- Closes the end of a hollow beam, 220 wide and 200 high outside, and keeps a guide block from running off its rail.
- Datum: the middle of the beam's top edge. The rail's centre is 90 mm to the right.
- The block is 100 mm wide and reaches from 17.5 to 59 mm above the beam's top. The carriage it carries lies directly on it.
- Rail seats, 11 mm above the beam's top, are ground along the whole beam after the box has been welded.
- Load: 2.5 kN from the carriage's drive, if it is run before the buffers are fitted.
- 80 a year, two to a machine.

One plate does both jobs: a 220 x 200 mm rectangle closes the box, and an ear at its upper right corner bars the block.

The ear runs from 35 mm right of the middle to the beam's side, so it stands before 70 mm of the block's width. It is 55 mm high. That overlaps the block by 37.5 mm and stays 4 mm below the carriage.

The plate is 25 mm thick. A push of 2.5 kN about 36 mm up gives 12 MPa at the ear's foot, where a 15 mm radius eases the corner.

It is laser-cut from S235 and welded on only after the seats are ground, because the ear would stand in the wheel's way. The ear's top corners are rounded to 5 mm.

CAD program (CadQuery, mm):

```python
"""Beam end plate. Its ear stands before the master rail, so that no block can run off it; it is welded on once the seats are ground.
The origin is the middle of the 220 x 200 rectangle, 100 below the middle of the beam's top edge; y points up."""

import cadquery as cq

BEAM_W = 220
BEAM_H = 200
END_T, EAR_X, EAR_H, EAR_R = 25, 35, 55, 15

end = (
    cq.Workplane("XY")
    .moveTo(-BEAM_W / 2, -BEAM_H / 2)
    .lineTo(BEAM_W / 2, -BEAM_H / 2)
    .lineTo(BEAM_W / 2, BEAM_H / 2 + EAR_H)
    .lineTo(EAR_X, BEAM_H / 2 + EAR_H)
    .lineTo(EAR_X, BEAM_H / 2)
    .lineTo(-BEAM_W / 2, BEAM_H / 2)
    .close()
    .extrude(END_T)
)
end = end.edges("|Z").edges(">Y").fillet(5)
end = (
    end.edges("|Z")
    .edges(cq.selectors.NearestToPointSelector((EAR_X, BEAM_H / 2, END_T / 2)))
    .fillet(EAR_R)
)

result = end
```
